Openings in the fenders of a tracked robot let a hose wash mud off the tracks, and this grille guards one of them. Measured from the opening's centre, it is 92 mm long and 72 mm wide in the flat, 132 mm wide top of a 1.5 mm steel fender, with a 2.5 mm hole on the long axis 53 mm to each side, for a 2.2 × 6.5 mm tapping screw; the moving track passes 50 mm below. Water must get through and fingers must not, in sun, mud and knocks from boots, and 40 a year are wanted.

Straight bars would stop fingers but give an open view and a straight path for thrown stones. I use eight louvres that lean at 45°, 2.1 mm thick and at a pitch of 11 mm. The clear gap between them is 8 × sin 45° = 5.7 mm, too narrow for a finger, while water still runs through. Seen from straight above, each louvre covers 9 mm of its 11 mm pitch, so slits of 2 mm stay open, and 3 mm at the two ends; along the lean a stone under 5.7 mm can still fly through.

Leaning blades in a closed rim suit powder printing in PA12. It needs no tool for 40 pieces a year, and nylon bends under a boot where a brittle plastic would crack.

The rim is 120 × 98 mm, so it laps the opening's four sides by 13 to 14 mm. It is 7 mm high, with cut corners and sloping flanks that a boot slides off.

The screws come from below through the fender. Their 1.7 mm holes stop 1.3 mm under the top, so no screw head or hole shows outside to collect dirt.

The part in build123d (millimetres):

```python
"""Top grille."""

import math
from build123d import *

BOTH = (-1, 1)


def sin(a): return math.sin(math.radians(a))


def tan(a): return math.tan(math.radians(a))


TOP_GRILLE = (120, 98, 7)
TOP_GRILLE_SCREW = 53


def point(plane, u, v, w=0): return plane.origin + plane.x_dir * u + plane.y_dir * v + plane.z_dir * w


def box_corners(u0, u1, v0, v1, r=0): return [(u0, v0, r), (u1, v0, r), (u1, v1, r), (u0, v1, r)]


def centred(l, w, r=0): return box_corners(-l / 2, l / 2, -w / 2, w / 2, r)


def lifted(plane, corners, w=0): return [(*point(plane, c[0], c[1], w), *c[2:]) for c in corners]


def outline(corners, closed=True):
    """A wire through corners (x, y, z) or (x, y, z, radius)."""
    spots, turns = [Vector(*tuple(c)[:3]) for c in corners], []
    for k, (corner, p) in enumerate(zip(map(tuple, corners), spots)):
        if len(corner) > 3 and corner[3]:
            a, b = (spots[k - 1] - p).normalized(), (spots[(k + 1) % len(spots)] - p).normalized()
            half, r = a.get_angle(b) / 2, corner[3]
            turns.append([p + a * (r / tan(half)), p + (a + b).normalized() * (r / sin(half) - r), p + b * (r / tan(half))])
        else:
            turns.append([p])
    edges = []
    for turn, onward in zip(turns, turns[1:] + turns[:closed]):
        if len(turn) == 3:
            edges.append(Edge.make_three_point_arc(*turn))
        if (onward[0] - turn[-1]).length > 1e-6:
            edges.append(Edge.make_line(turn[-1], onward[0]))
    return Wire(edges)


def sketch(plane, corners, w=0):
    return Face(outline(lifted(plane, corners, w)))


def inset(corners, by):
    """The corners of a convex outline, moved inward."""
    spots, moved = [Vector(c[0], c[1]) for c in corners], []
    for k, p in enumerate(spots):
        a, b = (spots[k - 1] - p).normalized(), (spots[(k + 1) % len(spots)] - p).normalized()
        q = p + (a + b).normalized() * (by / sin(a.get_angle(b) / 2))
        moved.append((q.X, q.Y, *corners[k][2:]))
    return moved


def pad(plane, corners, w0, w1, mode=Mode.ADD):
    """Extrudes an outline on a plane from w0 to w1 along its normal."""
    extrude(sketch(plane, corners, w0), w1 - w0, dir=plane.z_dir, mode=mode)


def pocket(plane, outlines, w0, w1):
    add([Solid.extrude(sketch(plane, corners, w0), plane.z_dir * (w1 - w0)) for corners in outlines], mode=Mode.SUBTRACT)


def bosses(places, d, z0, z1, mode=Mode.ADD):
    add([Solid.make_cylinder(d / 2, z1 - z0, Plane(p * Pos(0, 0, z0))) for p in places], mode=mode)


l, w, h = TOP_GRILLE
rim = [(a * u, b * v) for a, b, flip in ((1, 1, 1), (-1, 1, -1), (-1, -1, 1), (1, -1, -1)) for u, v in ((l / 2, w / 2 - 12), (l / 2 - 12, w / 2))[::flip]]
with BuildPart() as part:
    loft([sketch(Plane.XY, rim), sketch(Plane.XY, rim, 2), sketch(Plane.XY, inset(rim, 5), h)], ruled=True)
    pocket(Plane.XY, [centred(92, 72, 4)], 0, h)
    for k in range(8):  # louvres
        x = -43 + 11 * k
        pad(Plane.XZ, [(x, 0), (x + 3, 0), (x + 9, h - 1), (x + 6, h - 1)], -37, 37)
    bosses([Pos(a * TOP_GRILLE_SCREW, 0) for a in BOTH], 1.7, 0, h - 1.3, Mode.SUBTRACT)

result = part.part
```
